Design the lid that closes the back of a small rotary drive to IP40; 2,000 a year. It goes on last, round a motor already in place. Datum: output axis seen from behind, x right, y up, depths from the housing's back face. The housing is 68 mm square, corners on an 89 mm circle, with solid ground at three corners of a 56 mm square (not the upper right) and along the left and bottom edges.

Inside, a belt wheel 23.7 mm across its belt turns at (19.7, 18.4), 10.3 deep. The motor's bracket, 29 wide and centred on x = 0, runs from y = 7 out through the top and may shift 0.5 either way. Its foot reaches x = -24 between y = 12.8 and 29.2, 6 deep, with screw heads to 9 at (-19.5, 16) and (-19.5, 26). Other heads reach 2.9 at (25.1, -1.3) and (25.1, -10.8). A 10 mm shaft tail ends at 11.7. An M8 x 1 sensor looks in at (0, -12.5).

The lid carries no drive load, but has many depths inside and must sit true round a turning shaft. I mill it from 6061, 12 mm thick, so the shaft's tail stays just below its back.

Everything inside is cut in one set-up with the dowel holes. The belt room is 10.7 deep, which clears the wheel by 0.4 and leaves a 1.3 mm floor. The foot gets a 6.5 mm deep room, and the screw heads get their own pockets.

A notch 30 mm wide, open at the top, lets the lid come up round the motor. It leaves 0.5 mm on each side of the bracket. At the end of the bracket's shift one side reaches 1.0 mm, the limit for IP40, so that setting needs a test.

The shaft runs in a 10.8 mm hole, 0.4 clear all round. Two 3 mm dowels, at (14, -28) and (-28, 6), place the lid. Three counterbored M4 screws hold it at the free corners.

The model, in build123d:

```python
"""Cover."""

from math import asin, atan2, cos, degrees, dist, pi, radians, sin, sqrt, tan
from build123d import *

UP = (Align.CENTER, Align.CENTER, Align.MIN)
CUT = Mode.SUBTRACT
EDGE = 0.3  # broken edges and lead-ins


def polar(r, angle, about=(0, 0)):
    return about[0] + r * cos(radians(angle)), about[1] + r * sin(radians(angle))


def square(side, about=(0, 0)):
    return [(about[0] + i * side / 2, about[1] + j * side / 2) for i, j in ((1, 1), (-1, 1), (-1, -1), (1, -1))]


def moved(spots, by):
    return [(x + by[0], y + by[1]) for x, y in spots]


def runs(wheels):
    """A belt round wheels (centre, radius), taken anticlockwise; a negative radius bears on its back.
    For each wheel: the angle at which the belt meets it, the angle that it wraps, and the free span after it."""
    pairs = list(zip(wheels, wheels[1:] + wheels[:1]))
    leaves = [degrees(atan2(b[1] - a[1], b[0] - a[0]) - asin((rb - ra) / dist(a, b))) - 90 for (a, ra), (b, rb) in pairs]
    return [(leaves[k - 1], (leaves[k] - leaves[k - 1]) % (360 if ra > 0 else -360), sqrt(dist(a, b) ** 2 - (rb - ra) ** 2)) for k, ((a, ra), (b, rb)) in enumerate(pairs)]


def taut(wheels, length, slack, tight):
    """The place between slack and tight at which a belt of this pitch length just goes round wheels(place)."""
    for _ in range(40):
        place = (slack + tight) / 2
        way = sum(radians(wrapped) * r + span for (_, r), (_, wrapped, span) in zip(wheels(place), runs(wheels(place))))
        slack, tight = (place, tight) if way < length else (slack, place)
    return place


FRAME = 68
CORNER_D = 89
CORNER_HOLES = square(56)
COVER_HOLES = CORNER_HOLES[1:]
DOWEL_D, DOWEL_L, DOWEL_IN, DOWEL_PLAY, COVER_DOWELS = 3, 10, 6, 0.03, [(14, -28), (-28, 6)]
MOTOR_AT = (0, 21.5)
BELT_PITCH, CORD, BELT_BACK = 2, 0.254, 0.63
SMALL, WHEEL, LARGE = 16, 36, 64  # teeth of both pinions, the lay wheel and the output pulley
MOTOR_BELT, OUTPUT_BELT = (94, 9), (144, 12)  # length, width
LAY_HEIGHT, IDLER_HEIGHT, IDLER_D = 18.4, 8.7, 10
pitch_r = lambda teeth: teeth * BELT_PITCH / (2 * pi)
motor_wheels = lambda x: [(MOTOR_AT, pitch_r(SMALL)), ((x, LAY_HEIGHT), pitch_r(WHEEL))]
LAY_AT = (taut(motor_wheels, MOTOR_BELT[0], 18, 22), LAY_HEIGHT)
output_wheels = lambda x: [((0, 0), pitch_r(LARGE)), ((x, IDLER_HEIGHT), CORD - BELT_BACK - IDLER_D / 2), (LAY_AT, pitch_r(SMALL))]
IDLER_AT = (taut(output_wheels, OUTPUT_BELT[0], 26.5, 24.5), IDLER_HEIGHT)
FLAG_AT = (0, -12.5)
ARM_SCREWS = [(0, -10), (0, -19.5)]
ARM_M = 3
ARM_HOLES = moved(ARM_SCREWS, IDLER_AT)
COVER_L = 12
COVER_POCKET, WHEEL_ROOM_R, PINION_ROOM_R, EXIT_D = 10.7, 12.35, 7.5, 10.8
FOOT_ROOM, HEAD_ROOM_D, SPARE = 0.9, 6.6, 0.5  # round the adapter's foot, and round and over screw heads
COVER_SCREW = (4.5, 7.6, 4.3, 16)  # hole, counterbore, its depth, screw length
PORT_M = 8  # M8 x 1 for the reference sensor, in line with its target
PAD_W = 29
PAD_R = 3
TAKE_UP = 0.5
FOOT_T, FOOT_END, FOOT_R, FOOT_ROOT_R = 6, -24, 3.2, 2.5
FOOT_SLOTS = [(-19.5, -5.5), (-19.5, 4.5)]
FOOT_M = 3
FOOT_HOLES = moved(FOOT_SLOTS, MOTOR_AT)


def half_section(points):
    """The sketch that a turned piece is revolved from."""
    with BuildSketch(Plane.XZ) as section:
        with BuildLine():
            Polyline([(d / 2, z) for d, z in points], close=True)
        make_face()
    return section.sketch


def drilled(d, depth):
    """A blind hole that ends in the drill's point; its mouth is at the origin, and it runs toward +z."""
    return Solid.revolve(half_section([(0, 0), (d, 0), (d, depth), (0, depth + d / 2 * tan(radians(31)))]).face(), 360, Axis.Z)


def lead_in(d, size=EDGE):
    """The chamfer at the mouth of a hole that runs from the origin toward +z."""
    return Solid.make_cone(d / 2 + size, d / 2 - 0.1, size + 0.1)


def wrap(wheels, wider=0):
    """The outline round circles (centre, radius), as a belt takes it."""
    arcs = [[polar(r + wider, meet + wrapped * k / 2, at) for k in range(3)] for (at, r), (meet, wrapped, _) in zip(wheels, runs(wheels))]
    with BuildSketch() as outline:
        with BuildLine():
            for k, arc in enumerate(arcs):
                Line(arcs[k - 1][-1], arc[0])
                ThreePointArc(arc)
        make_face()
    return outline.sketch


def frame_outline():
    with BuildSketch() as outline:
        Rectangle(FRAME, FRAME)
        Circle(CORNER_D / 2, mode=Mode.INTERSECT)
    return outline.sketch


def motor_belt_room():
    return wrap([(LAY_AT, WHEEL_ROOM_R), (MOTOR_AT, PINION_ROOM_R)])


def notch_outline():
    with BuildSketch() as notch:
        with Locations((0, MOTOR_AT[1] - PAD_W / 2 - TAKE_UP)):
            RectangleRounded(PAD_W + 2 * TAKE_UP, FRAME / 2, PAD_R + TAKE_UP, align=(Align.CENTER, Align.MIN))
    return notch.sketch


def foot_room():
    (_, low), (_, high), toe, heel = *FOOT_SLOTS, FOOT_END + FOOT_R, FOOT_ROOT_R - PAD_W / 2
    return Pos(MOTOR_AT) * wrap([(at, FOOT_R + FOOT_ROOM) for at in ((toe, low), (heel, low), (heel, high + FOOT_ROOT_R), (toe, high))])


HEAD_ROOMS = [(FOOT_HOLES, FOOT_T + FOOT_M + SPARE), (ARM_HOLES, ARM_M + SPARE)]  # places, depth

with BuildPart() as cover:
    extrude(frame_outline(), COVER_L)
    for room, depth in ((motor_belt_room(), COVER_POCKET), (foot_room(), FOOT_T + SPARE), (notch_outline(), COVER_L)):
        extrude(room, depth, dir=(0, 0, 1), mode=CUT)
    for spots, depth in HEAD_ROOMS:
        with Locations(spots):
            Cylinder(HEAD_ROOM_D / 2, depth, align=UP, mode=CUT)
    Cylinder(EXIT_D / 2, COVER_L, align=UP, mode=CUT)
    add(lead_in(EXIT_D), mode=CUT)
    with Locations(FLAG_AT):
        Cylinder(PORT_M / 2, COVER_L, align=UP, mode=CUT)
    with Locations(COVER_DOWELS):
        Cylinder((DOWEL_D + DOWEL_PLAY) / 2, DOWEL_L - DOWEL_IN + 1, align=UP, mode=CUT)
        add([drilled(DOWEL_D - 0.2, DOWEL_L - DOWEL_IN + 2), lead_in(DOWEL_D, 2 * EDGE)], mode=CUT)
    with Locations([(*at, COVER_L) for at in COVER_HOLES]):
        CounterBoreHole(COVER_SCREW[0] / 2, COVER_SCREW[1] / 2, COVER_SCREW[2], COVER_L)

result = cover.part
```
